A robot tool changer recognises its tool by screw heads that inductive switches on the robot half read. This part carries those heads on the tool half's round ring.

Positions are from the ring's axis, angles anticlockwise, heights from its coupling face.
- Seat: a flat ledge 9 mm below the face, from the raised face (radius 95.5 mm) out to 112.5 mm.
- Fixing: two M6 threads in the ledge at radius 104 mm, at 105.45 and 126.05 degrees.
- Targets: up to three M5 button heads, 2.75 mm high, at radius 124 mm, at 108.2, 118.5 and 128.8 degrees; fitted or left out to set the code.
- Coupled, the switches' tips reach 0.6 mm below the face. Their rated range is 2 mm; they must not touch.
- Keep clear of a module side on the radius at 99.3 degrees, and of a raised lug at 150 degrees, 62 mm wide, ending 108 mm out.
- Stay within radius 145 mm.
- Coupled, a flat upright wall of the robot half stands beside the plate: square to the 150 degree line, 128 mm out along it, and from 33 to 95 mm off it on the plate's side. Keep clear of it.
- Weld spatter and splashed water. 200 a year.

The switches decide the thickness. A 5 mm plate on a ledge 9 mm down puts the heads' crowns 1.25 mm below the face, which leaves 0.65 mm to the switch tips: inside their range, with no contact. Five millimetres also gives an M5 thread its full depth, so the targets screw straight into the plate.

The outline is a ring sector from 96.5 to 132 mm radius and from 102 to 132.5 degrees. It clears the raised face by 1 mm and the neighbouring module by nearly 3 degrees, and stays 4 mm inside the robot half's wall. The targets stand outside the ring's rim, so their screws may come out underneath. One corner is cut back along the lug, 2 mm clear of its side.

The plate carries almost no load. I mill it from 6061 and anodise it against water. The other corners have 8 mm radii. Two 6.6 mm holes take the fixing screws.

The model, in CadQuery:

```python
"""Segment plate. z = 0 is its underside, on the ledge 9 mm below the ring's coupling face."""

import math
import cadquery as cq

FLAT = 108
LUG_W = 62
LEDGES = (90, 210, 330)
STATION_R = 104
STATION_PITCH = 10.3
VALVE_ANGLE = 150
SEGMENT_T, SEGMENT_R, SEGMENT_ENDS, SEGMENT_SCREWS = 5, 132, (47.5, 78), (-3.5, -1.5)
ROOT_R = 96.5
CODE_R = 124
CODE_ANGLES = (51.2, 61.5, 71.8)
CLEARANCE = {6: 6.6}


def polar(r, angle):
    return r * math.cos(math.radians(angle)), r * math.sin(math.radians(angle))


def ring(r, angles):
    return [polar(r, a) for a in angles]


def sector(inner, outer, start, end):
    middle = (start + end) / 2
    return (
        cq.Workplane("XY")
        .moveTo(*polar(inner, start))
        .lineTo(*polar(outer, start))
        .threePointArc(polar(outer, middle), polar(outer, end))
        .lineTo(*polar(inner, end))
        .threePointArc(polar(inner, middle), polar(inner, start))
        .close()
    )


SEGMENT_STATIONS = ring(STATION_R, [180 - LEDGES[0] - k * STATION_PITCH for k in SEGMENT_SCREWS])
TARGETS = ring(CODE_R, [180 - a for a in CODE_ANGLES])

valve_lug = (
    cq.Workplane("XY")
    .box(FLAT + 0.5, LUG_W + 4, SEGMENT_T, centered=(False, True, False))
    .rotate((0, 0, 0), (0, 0, 1), VALVE_ANGLE)
)

plate = (
    sector(ROOT_R, SEGMENT_R, 180 - SEGMENT_ENDS[1], 180 - SEGMENT_ENDS[0])
    .extrude(SEGMENT_T)
    .edges("|Z")
    .fillet(8)
    .cut(valve_lug)
)

# ring screws
plate = plate.pushPoints(SEGMENT_STATIONS).circle(CLEARANCE[6] / 2).cutThruAll()

# coding targets, tapped M5
plate = plate.pushPoints(TARGETS).circle(5 / 2).cutThruAll()

result = plate
```
